A bush trimmer shears twigs between a turning blade and a fixed comb. This is the comb. Datum: the blade's axis.
- The blade is 125 mm across, with ten fingers, and turns 0.1 mm in front of the comb's face. Its edges taper outward and so push a twig toward the tips.
- The comb is screwed to a flat face, 44 mm across, with four M3 threads on a 36 mm circle. Nothing may stand out in front.
- The blade's 26 mm hub turns in the middle.
- There is 2 mm between mounting face and the comb's front face.
- Twigs up to 5 mm thick must find their way in from any side.
- A jammed blade pushes with 20 N m, possibly all on one fingertip.
- Sap, rain and grit. Three a year.

Twelve fingers face the blade's ten, so only two pairs line up at a time and the load is spread. The fingers reach out as far as the blade. Between their arrowheads 18 mm stays open, plenty for a 5 mm twig. Because the blade pushes twigs outward, each finger has two hooks a side and an arrowhead, whose inner shoulders hold the twig in the cut.

A jam at the tip means 20 / 0.0625 = 320 N. On the 9 mm wide root, 39 mm further in, that bends the 2 mm steel to 460 MPa. Soft 420 stainless would stay bent; at 52 HRC it doesn't. But it can crack from a sharp inner corner. With the 0.1 mm radius that a laser leaves, the stress in the root's corner would be about four times as high, some 1800 MPa, which is where such hard steel breaks. So the corners at the roots have a radius of 1 mm, which brings this down to about 900 MPa. Those under hooks and arrowheads have 0.5 mm. The worst of them, where the finger is 6 mm wide and 16.5 mm from its tip, bends to 440 MPa, and its corner sees about 800.

The comb is laser cut, and countersunk so that the M3 heads lie flush. A 27 mm hole clears the hub. It is tumbled before hardening and ground flat after it: a 0.1 mm gap needs a flat face, and grinding leaves the shearing edges square.

CAD program (build123d, mm):

```python
"""Entry guide. z is the blade's axis and points to the front; the mounting face lies at z = 119."""

import math
from collections import namedtuple
from functools import cache
from build123d import *

Z = Vector(0, 0, 1)
CLEAR = {2: 2.4, 2.5: 2.9, 3: 3.4, 4: 4.5, 5: 5.5, 6: 6.6, 8: 9}
NOSE_MOUTH = 27
GUIDE_Z = 119
GUIDE = 2
BLADE_D = 125
BLADE_ROOT = 44
GUIDE_FINGERS = 12
GUIDE_BOLTS = 36
ROOT_ROUND, HOOK_ROUND = 1, 0.5  # radii of the inner corners, where the hard steel would crack
Bore = namedtuple("Bore", "at along d depth tap thread sink well point fine", defaults=(0, 0, 0, None, False, 0))


def polar(r, angle, z=0.0):
    return Vector(r * math.cos(math.radians(angle)), r * math.sin(math.radians(angle)), z)


def circle_of(d, count, z, first=45):
    return [polar(d / 2, first + k * 360 / count, z) for k in range(count)]


def facing(at, z_dir, x_dir=None):
    return Plane(origin=Vector(at), x_dir=x_dir, z_dir=z_dir).location


def point(frame, *at):
    return (frame * Pos(Vector(*at))).position


def sunk(at, along, m, depth, well=None):
    """Countersunk for ISO 10642."""
    return Bore(Vector(at), Vector(along), CLEAR[m], depth, sink=2.24 * m, well=well)


def drill(holes):
    """Cuts these holes into the piece that is being built."""
    tools = []
    for h in holes:
        r, mouth = h.d / 2, (h.sink or h.tap or h.d) / 2
        outline = [(0, -h.well[1]), (h.well[0] / 2, -h.well[1]), (h.well[0] / 2, 0)] if h.well else [(0, 0)]
        outline += [(mouth, 0)] if outline[-1] != (mouth, 0) else []
        outline += [(r, mouth - r)] if h.sink else [(mouth, h.thread)] if h.tap else []
        if not h.tap or h.depth > h.thread:
            outline += [(r, h.thread)] * bool(h.tap) + [(r, h.depth)]
        outline += [(0, h.depth + 0.6 * r * h.point)]
        tools.append(facing(h.at, h.along) * Solid.revolve(Face(Wire.make_polygon([(x, 0, z) for x, z in outline])), 360, Axis.Z))
    add(tools, mode=Mode.SUBTRACT)


def guide_bolts():
    return [sunk(p, -Z, 3, GUIDE) for p in circle_of(GUIDE_BOLTS, 4, GUIDE_Z + GUIDE, 0)]


@cache
def make_entry_guide():
    """Blunt fingers with an arrowhead and two hooks a side."""
    side = [(BLADE_ROOT / 2 + 1.5, 4.5), (39, 3.8), (39.5, 5), (46, 3), (46.5, 4.5), (53, 2.5), (53.5, 5), (BLADE_D / 2, 1)]
    finger = [(r, -w) for r, w in side] + side[::-1]
    with BuildPart() as guide:
        with BuildSketch(Plane.XY.offset(GUIDE_Z)) as outline:
            Polygon(*[tuple(point(Rot(0, 0, k * 360 / GUIDE_FINGERS), r, w, 0))[:2] for k in range(GUIDE_FINGERS) for r, w in finger], align=None)
            for inner, radius in ((side[:1], ROOT_ROUND), (side[1:6:2], HOOK_ROUND)):
                reach = [math.hypot(*p) for p in inner]  # how far these corners lie from the axis
                fillet(outline.vertices().filter_by(lambda v: min(abs(math.hypot(v.X, v.Y) - r) for r in reach) < 0.01), radius)
            Circle(NOSE_MOUTH / 2, mode=Mode.SUBTRACT)
        extrude(amount=GUIDE)
        drill(guide_bolts())
    return guide.part


result = make_entry_guide()
```
